What the gear does: it drives the input hub of the reducer that turns a palletizing arm.

- Datum: the hub's face, on the turning axis.
- Hub: spigot of 135.96 mm, 14 high, with eight M8 threads on a 160 circle.
- Mating gear: 46 teeth, module 3, 20°, 30 wide, from 0 to 30 above the datum, its axis 237 away.
- Room: a round chamber of 360, closed 42 above the datum, screw heads included.
- Tooth force: 2.1 kN at the motor's peak, in both directions.
- Backlash of the pair: about 0.16.
- Sealed in grease.
- The shop hobs gears but can't grind teeth.
- 400 a year.

The centre distance sets the count: 2 × 237 / 3 − 46 = 112 teeth, with a tip diameter of 342. That leaves 9 mm to the chamber's wall.

The face is 30 wide, like the mating gear. With M8 heads on top the stack is 38 high, 4 below the roof. Tooth bending is 2,100 / (30 × 3 × 0.45) = 52 MPa, and the flanks see an estimated 400 of the 700 that tempered steel bears, so case hardening isn't needed. As we can't grind teeth, I use 42CrMo4 tempered beforehand to about 30 HRC and hob it last. Nothing warps the teeth after that.

The blank is a plain turned ring with its bore ground to 136, and it centres on the hub's spigot with 0.04 to spare. Eight 9 mm holes take the screws. The disc stays solid, without pockets or a stepped hub, so turning it is short work.

CAD program (CadQuery, mm):

```python
"""Waist wheel."""

import math
import cadquery as cq

CLEAR = {3: 3.4, 4: 4.5, 5: 5.5, 6: 6.6, 8: 9, 10: 11, 12: 13.5, 16: 17.5, 20: 22}
module, teeth, wide = 3, 112, 30
BACKLASH = 0.16  # the teeth are hobbed last, in steel tempered to 30 HRC, so that no quench warps them; their flanks see about 400 MPa at peak torque and bear 700
pitch_r = module * teeth / 2
tip_d = module * (teeth + 2)


def polar(r, angle):
    return r * math.cos(math.radians(angle)), r * math.sin(math.radians(angle))


def tooth_gaps():
    """The gaps between involute teeth of 20 degrees; a tooth stands on +x."""
    base, root, tip = pitch_r * math.cos(math.radians(20)), pitch_r - 1.25 * module, tip_d / 2 + 0.3
    involute = lambda r: math.tan(math.acos(min(base / r, 1))) - math.acos(min(base / r, 1))
    half = lambda r: math.degrees((math.pi * module / 2 + BACKLASH / 2) / (2 * pitch_r) + involute(r) - involute(pitch_r))
    radii = [root + (tip - root) * k / 5 for k in range(6)]
    left, right = ([polar(r, side * half(r)) for r in radii] for side in (1, -1))
    gap = (
        cq.Workplane("XY", origin=(0, 0, -1))
        .spline(left)
        .lineTo(*right[-1])
        .spline(right[-2::-1], includeCurrent=True)
        .close()
        .extrude(wide + 2)
        .val()
    )
    return (
        cq.Workplane("XY")
        .polarArray(0, 180 / teeth, 360, teeth)
        .eachpoint(lambda loc: gap.moved(loc))
    )


hub_outer = 136

result = (
    cq.Workplane("XY")
    .circle(tip_d / 2)
    .circle(hub_outer / 2)
    .extrude(wide)
    .faces("|Z")
    .edges()
    .chamfer(1)
    .faces(">Z")
    .workplane(origin=(0, 0, wide))
    .polarArray(160 / 2, 0, 360, 8)
    .hole(CLEAR[8])
    .cut(tooth_gaps())
)
```
